Each side of a pool cleaner's cover needs a moulding that finishes the side and latches the cover to the dirt tub. Heights are from the pool floor, y from the machine's middle. The cover's side passes y 63.5 at z 209 and leans 15.6 degrees, with screw points at (x, z) ±58, 178 and ±48, 112. The tub's side reaches y 123.2. Its latch lip is 52.5 mm wide and ends at y 126, z 38; its underside rises inward at 40 degrees. Ramps on the tub lead out to the lip from y 123.5 at the rim, z 79, and a recess under it, in to y 111, lets a finger behind the latch. Wheel drums of 55.5 mm radius stand at x ±134.5, z 64. A side panel with corners at (±52, 94), (±84, 145) and (±58, 209) snaps in. Above it, one side carries the foot of a swinging vane, 25.8 mm wide, with its screw at x 0, z 213.3. The latch carries 80 N when the full machine is lifted and must open by finger. Sun and pool water act on it; the need is 120,000 a year.

The latch is part of the moulding, which saves a spring and a pivot on 120,000 pieces a year. ASA suits the sun and is elastic enough.

- Two slits free a tongue about 58 mm wide, thinned to 1.6 mm. The hook right across it reaches 2.2 mm under the lip. Opening it strains the tongue by about 1.1% and takes some 20 N at its foot.
- The hook's face follows the lip's 40 degree rake, so the 80 N draws it inward and cannot open it, even without friction.
- The slits end round, against cracks, and a chamfer at the hook's foot leads it in.
- The shell is 3 mm thick, 2.5 mm under the panel, and drawn straight outward from the cover; a slide from the side forms the hook. Arches of 57 mm radius clear the drums.
- The panel lies in a bevelled pocket that hides the four screws; windows behind it take its tabs.

The part in CadQuery (millimetres):

```python
"""Flank. Side moulding of the cover; its skirt carries the clip between two slits.

Drawn in place on the near side, where y is negative; the far side takes the same part turned half round.
"""

import math
import cadquery as cq

LENGTH, WIDTH, WHEEL_D = 397, 365, 128
AXLE_X, AXLE_Z = (LENGTH - WHEEL_D) / 2, WHEEL_D / 2
WALL = 3
SKIN = 2.5
DRAFT, RIB_DRAFT = 1, 0.6
CLEAR_29 = 3.3
CATCH_Y = 125.7
CATCH_Z = 38
CATCH_RAKE = 40
TOP_Z = 226
NOSE_X, NOSE_Z, NOSE_LEAN, NOSE_R = 116, 208, 22.5, 36  # a point of the end face, its lean, the round into the top
SIDE_Y, SIDE_Z, SIDE_LEAN = 63.5, 209, 15.6  # a point of the face that the flank lies on, and its lean
FLANK_SCREWS = [(x * side, z) for x, z in ((58, 178), (48, 112)) for side in (-1, 1)]
SKIRT_X, SKIRT_Z, SKIRT_BACK_Y, FLANK_FOOT_Z = 70.5, 32, 123.8, 79.5
SKIRT = [(125.8, SKIRT_Z), (138, 58, 45), (140.5, 76, 3)]
RIDGE_Y, RIDGE_Z, RIDGE_LEAN = 140.5, 76, 21.3
FACET = ((116, -71, 208), (103, -109, 151), (74, -82, 226))  # the corner facet passes through these
ARCH_R, ARCH_FLARE_Y, ARCH_FLARE = 57, 118, 28
PANEL = [(52, 94, 6), (84, 145, 14), (58, 209, 8)]  # right half
BEVEL = [(63, 78, 14), (108, 150, 30), (72, 223.2, 22)]  # where the bevel round it meets the ridge
PANEL_DEEP = 5
PANEL_TABS, TAB_W, TAB_T = [(-42, 209), (42, 209), (-30, 94), (30, 94)], 10, 1.8
BROW, BROW_RIB_X = [(35, 207), (23, 217.5, 14)], 14  # the arch over the panel
NOTCHES = [((73, -85, 186), (116, -83, 188), 8), ((82, -94, 160), (125, -92, 163), 8), ((81, -106, 132), (126, -103, 144), 4)]  # ends and width of each keel
NOTCH_RISE, NOTCH_DROP = 42, 12  # lean of the upper and the lower side
SLIT_X, SLIT_W, SLIT_Z, SLIT_MOUTH = 29.7, 1.2, 59, 1.2
HOOK_PLAY, HOOK_LEAD = 0.6, 1  # room for the hook to swing out from under the catch; the chamfer at its foot
CLIP_T = 1.6
BASE_SCREW_Z = 213.3


def tan(degrees):
    return math.tan(math.radians(degrees))


def outline(points, workplane, grow=0.0):
    """A closed wire from corners (u, v) or (u, v, radius), moved outward by grow."""
    corners = [cq.Vector(p[0], p[1]) for p in points]
    turning = math.copysign(1, sum(a.cross(b).z for a, b in zip(corners, corners[1:] + corners[:1])))
    runs = []
    for k, corner in enumerate(corners):
        into, away = (corner - corners[k - 1]).normalized(), (corners[(k + 1) % len(corners)] - corner).normalized()
        sides = [cq.Vector(way.y, -way.x) * turning for way in (into, away)]
        corner = corner + (sides[0] + sides[1]) * (grow / (1 + into.dot(away)))
        if len(points[k]) == 2:
            runs.append([corner])
            continue
        radius = max(points[k][2] + grow * math.copysign(1, into.cross(away).z * turning), 0.3)
        half = math.acos(into.dot(away)) / 2
        crown = corner + (away - into).normalized() * (radius / math.cos(half) - radius)
        runs.append([corner - into * (radius * math.tan(half)), crown, corner + away * (radius * math.tan(half))])
    wire = workplane.moveTo(runs[0][0].x, runs[0][0].y)
    for k, run in enumerate(runs):
        if len(run) == 3:
            wire = wire.threePointArc(run[1], run[2])
        if k + 1 < len(runs) and (run[-1] - runs[k + 1][0]).Length > 1e-6:
            wire = wire.lineTo(runs[k + 1][0].x, runs[k + 1][0].y)
    return wire.close()


def box(u0, u1, v0, v1):
    return [(u0, v0), (u1, v0), (u1, v1), (u0, v1)]


def centred(width, length, at=(0, 0)):
    return box(at[0] - width / 2, at[0] + width / 2, at[1] - length / 2, at[1] + length / 2)


def mirrored(half):
    """The whole of an outline that is symmetric about its v axis."""
    return [*half, *((-p[0], *p[1:]) for p in reversed(half))]


def ruled(wires):
    return cq.Workplane(obj=cq.Solid.makeLoft(wires, True))


def prism(points, start, end, draft=0.0, plane="XY", grow=0.0):
    """The outline drawn from start to end along the plane's normal, narrowing by the draft."""
    first = outline(points, cq.Workplane(plane).workplane(offset=start), grow)
    if not draft:
        return first.extrude(end - start)
    last = outline(points, cq.Workplane(plane).workplane(offset=end), grow - abs(end - start) * tan(draft))
    return ruled([first.val(), last.val()])


def rod(diameter, start, end, at):
    """A round boss or pin at (x, z), from start to end outward."""
    return cq.Workplane("XZ", origin=(at[0], -start, at[1])).circle(diameter / 2).extrude(end - start)


def across(points, reach=300):
    """A (y, z) outline drawn right through along X."""
    return prism(points, -reach, reach, plane="YZ")


def catch_z(y):
    return CATCH_Z + (CATCH_Y - y) * tan(CATCH_RAKE)


def nose_x(z):
    return NOSE_X + (NOSE_Z - z) * tan(NOSE_LEAN)


def side_y(z, out=0.0):
    """How far from the middle the cover's side lies, or a face that stands out from it."""
    return SIDE_Y + (SIDE_Z - z) * tan(SIDE_LEAN) + out


def side_plane(out):
    """Parallel to the cover's near side, with its normal outward."""
    return cq.Plane((0, -side_y(SIDE_Z, out), SIDE_Z), (1, 0, 0), (0, -1, tan(SIDE_LEAN)))


RIDGE = cq.Plane((0, -RIDGE_Y, RIDGE_Z), (1, 0, 0), (0, -1, tan(RIDGE_LEAN)))


def laid_on(points, plane, grow=0.0):
    """An (x, z) outline, seen along Y, laid on a leaning plane."""
    return outline([(x, (z - plane.origin.z) / plane.yDir.z, *r) for x, z, *r in points], cq.Workplane(plane), grow).val()


def leaning(points, start, end, draft=0.0, grow=0.0):
    """An (x, z) outline drawn along Y between two faces that stand out from the cover's side."""
    return ruled([laid_on(points, side_plane(start), grow), laid_on(points, side_plane(end), grow - abs(end - start) * tan(draft))])


def recess(inset):
    """The bevelled hollow that the side panel lies in."""
    inner = side_plane(SKIN + PANEL_DEEP - 0.8 * inset)
    outer = cq.Plane(RIDGE.origin + cq.Vector(0, 0.8 * inset - 0.3, 0), RIDGE.xDir, RIDGE.zDir)
    rings = [laid_on(mirrored(PANEL), inner, 0.8 + 0.8 * inset), laid_on(mirrored(BEVEL), outer, 0.8 * inset)]
    return ruled([*rings, rings[1].translate(cq.Vector(0, -20, 0))])


def panel_pocket(grow):
    """The panel's own pocket, and the brow over it."""
    brow = mirrored([(BROW[0][0] + 3, BROW[0][1] - 3), *BROW[1:]])
    return [leaning(points, SKIN - 2 * grow, 45, -DRAFT, grow) for points in (mirrored(PANEL), brow)]


def notch(start, end, width, inset):
    """A groove across the ridge, with a flat keel and two leaning sides."""
    start, end = (cq.Vector(*point) + cq.Vector(0, inset, 0) for point in (start, end))
    way = (end - start).normalized()
    plane = cq.Plane(start, cq.Vector(0, -1, 0) + way * way.y, way)
    up = math.copysign(1, plane.yDir.z)
    top, foot = width / 2 + inset * tan(45 - NOTCH_RISE / 2), width / 2 + inset * tan(45 - NOTCH_DROP / 2)
    return prism([(0, -up * foot), (0, up * top), (20, up * (top + 20 * tan(NOTCH_RISE))), (20, -up * (foot + 20 * tan(NOTCH_DROP)))], -12, (end - start).Length + 12, plane=plane)


def flank_front(inset):
    """Skirt and ridge as they are seen from the end."""
    top, (foot_y, _), (belly_y, belly_z, _) = TOP_Z + 12, *SKIRT[:2]
    foot = (foot_y - 8 * (belly_y - foot_y) / (belly_z - SKIRT_Z), SKIRT_Z - 8)
    points = [(40, foot[1]), foot, *SKIRT[1:], (RIDGE_Y - (top - RIDGE_Z) * tan(RIDGE_LEAN), top), (40, top)]
    return prism([(-y, *rest) for y, *rest in points], -LENGTH, LENGTH, plane="YZ", grow=-inset)


def flank_body(inset):
    """The near flank as one solid; with an inset, the room inside it."""
    a, b, c = (cq.Vector(*point) for point in FACET)
    facet = cq.Plane(a, c - a, (c - a).cross(b - a))
    corner = cq.Workplane(facet).workplane(offset=-inset).rect(1000, 1000).extrude(500)
    plan = mirrored([(SKIRT_X, SKIRT_Z, 3), (SKIRT_X + 1, AXLE_Z - 12), (AXLE_X, AXLE_Z), (nose_x(AXLE_Z + 30), AXLE_Z + 30), (nose_x(TOP_Z), TOP_Z, NOSE_R)])
    arch = [(0, 40), (ARCH_R - 1 + inset, 40), (ARCH_R + inset, ARCH_FLARE_Y - inset / 4), (ARCH_R + inset + 32 * tan(ARCH_FLARE), ARCH_FLARE_Y + 32 - inset / 4), (0, ARCH_FLARE_Y + 32)]
    body = (
        prism(plan, side_y(TOP_Z) - 6, WIDTH / 2, RIB_DRAFT, "XZ", -inset)
        .intersect(flank_front(inset))
        .cut(corner)
        .cut(corner.mirror("YZ"))
    )
    for side in (-1, 1):
        body = body.cut(
            cq.Workplane("XY", origin=(side * AXLE_X, 0, AXLE_Z))
            .polyline([(r, -y) for r, y in arch])
            .close()
            .revolve(360, (0, 0, 0), (0, 1, 0))
        )
    body = body.cut(recess(inset))
    for pocket in panel_pocket(inset):
        body = body.cut(pocket)
    for sizes in NOTCHES:
        groove = notch(*sizes, inset)
        body = body.cut(groove).cut(groove.mirror("YZ"))
    return body


def behind_flank():
    """The cover's side, and the tub's below it."""
    return across([(0, 0), (-SKIRT_BACK_Y, 0), (-SKIRT_BACK_Y, FLANK_FOOT_Z - 0.4), (-side_y(FLANK_FOOT_Z), FLANK_FOOT_Z), (-side_y(TOP_Z + 40), TOP_Z + 40), (0, TOP_Z + 40)])


def screw_seat_y(z):
    return side_y(z, SKIN + 0.2)


def tab_windows():
    """From behind, through the pocket's wall, for the panel's tabs."""
    return [leaning(centred(TAB_W + 1, 5, at=(x, z + math.copysign(1, z - PANEL[1][1]))), -1, SKIN + TAB_T + 0.2) for x, z in PANEL_TABS]


def hook_notch():
    """The hook's tip and valley (y, z), under the tub's catch."""
    return [(-y, catch_z(y) - HOOK_PLAY) for y in (SKIRT_BACK_Y, CATCH_Y + 0.2)]


def clip_slit(x):
    """Round at its end, and chamfered at its mouth."""
    half = [(SLIT_W / 2 + 2 * SLIT_MOUTH, SKIRT_Z - 0.4), (SLIT_W / 2, SKIRT_Z + 2), (SLIT_W / 2, SLIT_Z, SLIT_W / 2 - 0.05)]
    return prism(mirrored(half), SKIRT_BACK_Y - 1, WIDTH / 2, -RIB_DRAFT, "XZ").translate((x, 0, 0))


flank = flank_body(0).cut(flank_body(WALL)).cut(behind_flank())

# the clip is thinned to bend, above a hook that runs right across it, with a lead-in at its foot
tip, valley = hook_notch()
way_out = [(SKIRT_X + 5, valley[1] - 0.1), (SKIRT_X + 5, tip[1] + 0.4), (SLIT_X, tip[1] + 0.4)]  # for the slide that forms the hook
thinning = flank_front(CLIP_T).intersect(
    prism([(-SLIT_X, valley[1] - 0.1), *way_out, (SLIT_X, SLIT_Z + 6), (-SLIT_X, SLIT_Z + 6)], SKIRT_BACK_Y - 1, WIDTH / 2, DRAFT, "XZ")
)
flank = (
    flank.cut(thinning)
    .union(across([tip, valley, (valley[0], SKIRT_Z + WALL), (tip[0], SKIRT_Z + WALL)], SLIT_X))
    .cut(across([(tip[0], SKIRT_Z + 4 * HOOK_LEAD), (tip[0] - HOOK_LEAD, SKIRT_Z), (tip[0], SKIRT_Z)], SLIT_X))
)
for side in (-1, 1):
    brow_rib = box(side * BROW_RIB_X - 0.8, side * BROW_RIB_X + 0.8, PANEL[-1][1] + 2.5, BROW[-1][1] + 1)
    flank = flank.cut(clip_slit(side * SLIT_X)).union(
        prism(brow_rib, side_y(BASE_SCREW_Z, SKIN - 1), side_y(BASE_SCREW_Z, SKIN + 7), DRAFT, "XZ")
    )

# screw seats and windows behind the panel
for x, z in FLANK_SCREWS:
    flank = flank.union(rod(7.5, screw_seat_y(z) - 1.5, screw_seat_y(z), (x, z)))
    flank = flank.cut(rod(6.4, screw_seat_y(z), screw_seat_y(z) + 3, (x, z)))
for x, z in [*FLANK_SCREWS, (0, BASE_SCREW_Z)]:
    flank = flank.cut(rod(CLEAR_29, side_y(z) - 2, side_y(z) + 6, (x, z)))
for window in tab_windows():
    flank = flank.cut(window)

result = flank
```
